- A wheel hangs from a vertical plate, 150 mm wide and 12 mm thick, welded under a horizontal steering disc. Two of these parts stiffen that corner, on the side away from the wheel.
- Datum: the line where the plate's rear face meets the disc's underside, at mid-width.
- The disc's flat underside is a circle of 103 mm radius, centred 22 mm in front of that line.
- The wheel's axle is 160 mm below the disc and the floor 312 mm below it. The tyre's middle is 65 mm in front of the plate's middle.
- A reducer is screwed to the plate between the two parts. Its screw heads reach 55 mm either side of mid-width.
- Worst load per wheel: 7.4 kN upward, with 3.7 kN sideways at the floor.
- Wet, gritty floors. 240 a year.

Without stiffening, the plate's root sees 7.4 x 65 + 3.7 x 312 = 1.64 kNm when both loads add. On 150 x 12 mm that is about 455 MPa, more than S355 can bear.

Two 8 mm ribs, 48 mm deep at the disc, bring it down to about 115 MPa there, and leave about 145 where they have narrowed to 35 mm. They stand 63 to 71 mm from mid-width. That leaves 8 mm to the reducer's screw heads and 4 mm of plate outside for a fillet weld.

The bending falls toward the axle, so each rib keeps its full depth for 40 mm, then tapers to 20 mm at axle height. The 48 mm edge ends on the disc's flat, about 3 mm inside its rim. An 8 mm chamfer in the inner corner lets the weld between plate and disc run through.

It is a plain laser-cut blank, the same for either side, welded in and powder-coated.

CAD program (CadQuery, mm):

```python
"""Wheel gusset. x runs back from the plate's rear face and y up to the disc's underside; z = 0 is a face of the rib, not mid-width."""

import cadquery as cq

TYRE_D = 304
AXLE_Z = TYRE_D / 2
DISC_Z = 312
GUSSET_T = 8

result = (
    cq.Workplane("XY")
    .polyline([(8, 0), (48, 0), (48, -40), (20, AXLE_Z - DISC_Z), (0, AXLE_Z - DISC_Z), (0, -8)])
    .close()
    .extrude(GUSSET_T)
)
```
